Closing the bottom of a pneumatic gripper's cylinder and bolting it to a robot plate is this part's job, in dry air up to 6.5 bar. Measured from the plate face, the housing sits at height 18 with a 44.97 mm bore, a gasket 1.5 thick (45.8 inside, 49.2 outside, 6.2 mm ears round the air holes), eight M3 × 20 screws at radius 27.5 (at −90, −45, −17, 28, 92, 137, 165 and 210° from one jaw) and two 4 mm dowels that reach down 6 mm at radius 28; a piston with a 40 mm skirt lands at height 3 with 1.14 kN, and its wider rim comes down to 21.8. Counted from one jaw, the plate has M5 screws at 60, 180 and 300° (or takes M4 screws there, put in from above through the housing) and 4 mm dowels at −30 and 150°, in line with the housing's (all at radius 28), and air holes at radius 26, of which the one at 45° feeds the space under the piston and the one at 75° a 2 mm drilling above (each is sealed by a 4 × 1.5 O-ring, or shut by an M3 × 4 grub screw where a side port in the housing is fed instead; at 45° its air comes down through a 2 mm drilling over the same hole); upright switches at 0, 120 and 240° need 7 mm radius of room centred at radius 36, and we make 1,000 a year.

The piston's skirt needs a deep cup, and the screws need a thick rim round it. I cut both from a sawn billet of 7075-T6: cup and flutes first, then the gripped end is turned away and the holes are drilled from below. Hard anodising follows, with the dowel holes and their slot masked to stay 4 H7: a coat would close them by 0.03 mm to 3.97, and the dowels would not enter.

The room is 42 mm across, 1 mm clear of the skirt all round. Its floor is 3 mm thick. Air bends it to 0.75 × 0.65 × (21/3)² = 24 MPa, and the piston's push passes through it to the robot plate.

A spigot 3.5 mm high centres the housing with 0.05 mm of play after coating, and its top stays 0.3 mm under the piston's rim. The gasket's groove is 1.15 mm deep, so the rubber is squeezed by 23% while the faces meet on metal.

Both sets of dowels share two through holes. The upper end of one is a slot 0.2 mm longer than wide, which takes up scatter in the dowels' spacing. A 3 mm channel leads air under the piston.

The part in FreeCAD (millimetres):

```python
"""Cap."""

import FreeCAD as App
import Part
from FreeCAD import Vector
from math import cos, radians, sin

BODY_D = 64
BODY_R = BODY_D / 2
JAW_ANGLES = (0, 120, 240)
BETWEEN = 60
BEVEL_ANGLES = tuple(a + BETWEEN for a in JAW_ANGLES)
EDGE = 0.3  # broken edges and lead-ins
BORE_D = 45
COAT = 0.03  # hard anodising; half grows outward on each wall, so a slot or bore closes by this much, which comes off its mate
SPIGOT_PLAY = 0.05
MOUNT_R = 28
FLUTE_R, FLUTE_X = 7, 36  # clears a proximity switch; the flute repeats at jaws 2 and 3
PORT_SPREAD = 15
PORT_A, PORT_B = (BETWEEN - PORT_SPREAD, 7.8), (BETWEEN + PORT_SPREAD, 18.5)  # angle, and height of the housing's side port above the housing's underside; only the angle is used here
PORT_ANGLES = (PORT_A[0], PORT_B[0])
AIR_R = 26
CHANNEL_W, CHANNEL_DEPTH = 3, 3  # from drilling A to the room under the piston
BASE_PORT_THREAD = 3
BASE_PORT_TAP = 6.5
BASE_RECESS_D = 6.8
RING_DEPTH = 1.2
CAP_H = 18
GASKET_DEPTH = 1.15
GASKET_GROOVE_D, GASKET_EAR_D = 50, 7  # the groove runs round the spigot and round both air drillings
CAP_FLOOR, CAP_ROOM_D = 3, 42
SPIGOT_D, SPIGOT_H = BORE_D - 2 * COAT - SPIGOT_PLAY, 3.5  # spigot and bore are both coated
CAP_SCREW_R = 27.5
CAP_SCREW_ANGLES = tuple(BETWEEN + a for a in (-150, -105, -77, -32, 32, 77, 105, 150))
CAP_HOLE, CAP_SINK_D, CAP_SINK = 3.4, 6, 3.4
MOUNT_THREAD, MOUNT_TAP = 5, 10  # PCD 56, for M5 from below
DOWEL_D = 4
DOWEL_ANGLES = (BETWEEN - 90, BETWEEN + 90)
DOWEL_FLOAT, DOWEL_SLOT_DEPTH = 0.1, 6.5  # toward the housing the cap's second hole is a radial slot, this much longer each way
PITCH = {3: 0.5, 4: 0.7, 5: 0.8, 6: 1}  # ISO metric coarse
FAR = 80  # a cut that goes through everything
UP, DOWN = Vector(0, 0, 1), Vector(0, 0, -1)


def polar(r, angle, z=0):
    return Vector(r * cos(radians(angle)), r * sin(radians(angle)), z)


def tapped(places, d, tap, drill):
    """Threads from below with their core holes and countersunk mouths."""
    holes = []
    for p in places:
        holes.append(Part.makeCylinder((d - PITCH[d]) / 2, drill, p))
        holes.append(Part.makeCylinder(d / 2, tap, p))
        holes.append(Part.makeCone(d / 2 + EDGE, d / 2, EDGE, p))
    return holes


def slot(a, b, width):
    """A slot's face, from the centre of one end to the centre of the other."""
    end = (b - a).normalize() * (width / 2)
    side = UP.cross(end)
    return Part.Face(Part.Wire([
        Part.LineSegment(a - side, b - side).toShape(),
        Part.Arc(b - side, b + end, b + side).toShape(),
        Part.LineSegment(b + side, a + side).toShape(),
        Part.Arc(a + side, a - end, a - side).toShape(),
    ]))


top = CAP_H + SPIGOT_H
profile = [(0, 0), (BODY_R - EDGE, 0), (BODY_R, EDGE), (BODY_R, CAP_H - EDGE), (BODY_R - EDGE, CAP_H), (SPIGOT_D / 2, CAP_H),
           (SPIGOT_D / 2, top - EDGE), (SPIGOT_D / 2 - EDGE, top), (CAP_ROOM_D / 2 + EDGE, top), (CAP_ROOM_D / 2, top - EDGE),
           (CAP_ROOM_D / 2, CAP_FLOOR), (0, CAP_FLOOR), (0, 0)]
cap = Part.Face(Part.makePolygon([Vector(x, 0, z) for x, z in profile])).revolve(Vector(0, 0, 0), UP, 360)

# Flutes
for a in JAW_ANGLES:
    p = polar(FLUTE_X, a, CAP_H)
    cap = cap.cut([Part.makeCylinder(FLUTE_R, FAR, p, DOWN),
                   Part.makeCone(FLUTE_R + EDGE, FLUTE_R, EDGE, p, DOWN)])

# Cap screws, mounting threads and dowel holes
for a in CAP_SCREW_ANGLES:
    p = polar(CAP_SCREW_R, a)
    cap = cap.cut([Part.makeCylinder(CAP_HOLE / 2, FAR, p),
                   Part.makeCylinder(CAP_SINK_D / 2, CAP_SINK, p)])
cap = cap.cut(tapped([polar(MOUNT_R, a) for a in BEVEL_ANGLES], MOUNT_THREAD, MOUNT_TAP, top))
for a in DOWEL_ANGLES:
    cap = cap.cut([Part.makeCylinder(DOWEL_D / 2, CAP_H, polar(MOUNT_R, a)),
                   Part.makeCone(DOWEL_D / 2 + EDGE, DOWEL_D / 2, EDGE, polar(MOUNT_R, a)),
                   Part.makeCone(DOWEL_D / 2 + EDGE, DOWEL_D / 2, EDGE, polar(MOUNT_R, a, CAP_H), DOWN)])
dowel_slot = slot(polar(MOUNT_R - DOWEL_FLOAT, DOWEL_ANGLES[1], CAP_H),
                  polar(MOUNT_R + DOWEL_FLOAT, DOWEL_ANGLES[1], CAP_H), DOWEL_D)
cap = cap.cut(dowel_slot.extrude(DOWN * DOWEL_SLOT_DEPTH))

# Gasket groove: a ring with an ear round each air drilling
groove_z = CAP_H - GASKET_DEPTH
groove = Part.makeCylinder(GASKET_GROOVE_D / 2, GASKET_DEPTH, Vector(0, 0, groove_z))
groove = groove.multiFuse([Part.makeCylinder(GASKET_EAR_D / 2, GASKET_DEPTH, polar(AIR_R, a, groove_z)) for a in PORT_ANGLES])
groove = groove.removeSplitter()
groove = groove.cut(Part.makeCylinder(SPIGOT_D / 2, GASKET_DEPTH, Vector(0, 0, groove_z)))
cap = cap.cut(groove)

# Bottom ports, and the channel from port A to the cylinder
ports = [polar(AIR_R, a) for a in PORT_ANGLES]
cap = cap.cut(tapped(ports, BASE_PORT_THREAD, BASE_PORT_TAP, top))
cap = cap.cut([Part.makeCylinder(BASE_RECESS_D / 2, RING_DEPTH, p) for p in ports])
channel_z = CAP_H - CHANNEL_DEPTH
channel = slot(polar(CAP_ROOM_D - AIR_R, PORT_A[0], channel_z), polar(AIR_R, PORT_A[0], channel_z), CHANNEL_W)
cap = cap.cut(channel.extrude(UP * FAR))

result = cap.removeSplitter()
Part.show(result)
```
